- Bottom door of a robot's dirt bin; a water tank hangs under it.
- Datum: middle of the hinge axis; y rearward, z up.
- Bin inside: front wall y −8, sides x ±118, rear arc radius 157.4 about y −72.7. A well intrudes at x ±21.1 from y 59.2 back. Bottom edge z −2.6.
- Hinge: 2 mm pins, 12 long, outer ends at x ±120.5.
- Bin magnets 6 × 2, facing down at (±35, 63.3), z 3.
- Bin legs end at z 0.3, at (±55, 14).
- Tank: top 0.2 below the bin's edge; magnet 8 × 3 at (0, 27.3); 3.5 mm pegs at (±85, 12.3) up to z −0.3.
- A soft foam strip seals the edge, needing about 2 mm.
- 2,000 Pa suction inside. Opened by hand with the tank off; washable.
- 100,000 yearly.

Suction pulls the door inward: about 15,600 mm² × 0.002 N/mm² = 31 N. A 2.6 mm ABS plate takes it, because the bin's two legs bear on it after 0.3 mm.

The outline keeps 2.2 mm from the bin's outer walls for the foam, and a rim 1.8 mm high backs the strip. Moulding brings the other seats in the same shot:

- Hinge bosses hold 7.3 mm of each pin in a 1.96 mm bore, so the pins turn in the bin and not in the door.
- Two bosses lift the door's magnets to z 3, face to face with the bin's.
- A pocket below takes a magnet that faces the tank's. Two 3.8 mm holes receive its pegs, which carry the drag.

The tank leaves no room for a handle. Instead, two wells 6.2 mm deep are sunk into the underside, with a 2 mm web between them to pinch.

The model, in CadQuery:

```python
"""Bin door. Origin: the robot's upright axis at ground level, +x to its right, +y forward, z up. The brief's datum, from which y runs rearward, lies at y -72.7, z 21.6."""

import math
import cadquery as cq

DRAFT = 1.0
THIN = 1.8
LEAD_IN = 0.3
SIDES = (1, -1)  # right, left
BODY_R = 160
LEAN = 3  # the side leans in toward the top
SIDE_LOW = 20
BIN_X = 120.5
BIN_Y = -62.2
BIN_LOW = 19
WELL_X = 19
WELL_Y = -134
BIN_WALL = 2.5
DOOR_T = 2.6
DOOR_GAP = 2.2
DOOR_RIM = 1.8
HINGE_BACK, HINGE_PIN, HINGE_SEAT = 8, 12, 1.96  # from the bin's front wall, whose edge stops the open door
HINGE_Y, HINGE_Z = BIN_Y - BIN_WALL - HINGE_BACK, BIN_LOW + DOOR_T
DOOR_MAGNET, DOOR_MAGNETS, CATCH_Z = (6, 2), [(s * 35, -136) for s in SIDES], 24.6  # two pairs hold the door with about 11 N
GRIP_AT = (57, -125)
TANK_MAGNET, TANK_AT = (8, 3), (0, -100)  # one pair holds the tank with about 14 N
TANK_PEGS, TANK_PEG_D = [(s * 85, -85) for s in SIDES], 3.5


def side(z):
    """Radius of the body's side at a height."""
    return BODY_R - (z - SIDE_LOW) * math.tan(math.radians(LEAN))


def level(z):
    return cq.Workplane("XY", origin=(0, 0, z))


def bosses(d, z0, z1, spots):
    return level(z0).pushPoints(spots).circle(d / 2).extrude(z1 - z0, taper=DRAFT)


def rounded_block(w, h, r, at, z0, z1):
    """A block with round corners; it narrows by the draft on its way up."""
    outline = cq.Sketch().rect(w, h).vertices().fillet(r)
    return (
        cq.Workplane("XY", origin=(at[0], at[1], z0))
        .placeSketch(outline)
        .extrude(z1 - z0, taper=DRAFT)
    )


def hole(d, z0, z1):
    """A hole with a lead-in at its mouth, z0."""
    edge = math.copysign(LEAD_IN, z1 - z0)
    return (
        cq.Workplane("XZ")
        .polyline([(0, z0), (d / 2 + LEAD_IN, z0), (d / 2, z0 + edge), (d / 2, z1), (0, z1)])
        .close()
        .revolve(360, (0, 0, 0), (0, 1, 0))
    )


def door_plate(z0, z1, inset=0):
    """From a straight front back to an arc about the body's axis, with a notch for the well."""
    gap, well = BIN_WALL + DOOR_GAP + inset, BIN_WALL + DOOR_GAP - 0.4 + inset
    half, front, r = BIN_X - gap, BIN_Y - gap, side(HINGE_Z) - gap
    back = -math.sqrt(r * r - half * half)
    plate = (
        level(z0)
        .moveTo(-half, front)
        .lineTo(-half, back)
        .threePointArc((0, -r), (half, back))
        .lineTo(half, front)
        .close()
        .extrude(z1 - z0)
    )
    notch = (
        level(z0)
        .moveTo(0, (WELL_Y + well - 170) / 2)
        .rect(2 * (WELL_X + well), WELL_Y + well + 170)
        .extrude(z1 - z0)
    )
    return plate.cut(notch)


DOOR_X = BIN_X - BIN_WALL - DOOR_GAP
TANK_BOSS_Z = BIN_LOW + TANK_MAGNET[1] + THIN

door = door_plate(BIN_LOW, HINGE_Z)

# rim behind the seal
rim_top = HINGE_Z + DOOR_RIM
door = door.union(door_plate(HINGE_Z, rim_top).cut(door_plate(HINGE_Z, rim_top, 1.5)))

# hinge bosses
door = door.union(
    level(HINGE_Z)
    .pushPoints([(s * (DOOR_X - HINGE_PIN / 2 - 1), HINGE_Y) for s in SIDES])
    .rect(HINGE_PIN + 2, 2 * DOOR_T)
    .extrude(DOOR_T)
)

# door magnets
door = door.union(bosses(DOOR_MAGNET[0] + 3.7, HINGE_Z, CATCH_Z, DOOR_MAGNETS))
for x, y in DOOR_MAGNETS:
    door = door.cut(hole(DOOR_MAGNET[0] + 0.1, CATCH_Z, CATCH_Z - DOOR_MAGNET[1]).translate((x, y, 0)))

# tank magnet
door = door.union(bosses(TANK_MAGNET[0] + 3.7, HINGE_Z, TANK_BOSS_Z, [TANK_AT]))
door = door.cut(
    hole(TANK_MAGNET[0] + 0.1, BIN_LOW, BIN_LOW + TANK_MAGNET[1]).translate((TANK_AT[0], TANK_AT[1], 0))
)

# tank pegs
door = door.union(bosses(TANK_PEG_D + 3.9, HINGE_Z, HINGE_Z + THIN, TANK_PEGS))
for x, y in TANK_PEGS:
    door = door.cut(hole(TANK_PEG_D + 0.3, BIN_LOW, HINGE_Z).translate((x, y, 0)))

# two finger wells in the plate's face, with a rib between them to pinch
door = door.union(rounded_block(29.6, 17.6, 5, GRIP_AT, BIN_LOW + THIN, BIN_LOW + 8))
for s in SIDES:
    door = door.cut(
        rounded_block(12, 14, 3.2, (GRIP_AT[0] + s * 7, GRIP_AT[1]), BIN_LOW, BIN_LOW + 8 - THIN)
    )

# hinge seats, along x
for s in SIDES:
    door = door.cut(
        hole(HINGE_SEAT, s * DOOR_X, s * (BIN_X - HINGE_PIN))
        .rotate((0, 0, 0), (0, 1, 0), 90)
        .translate((0, HINGE_Y, HINGE_Z))
    )

result = door
```
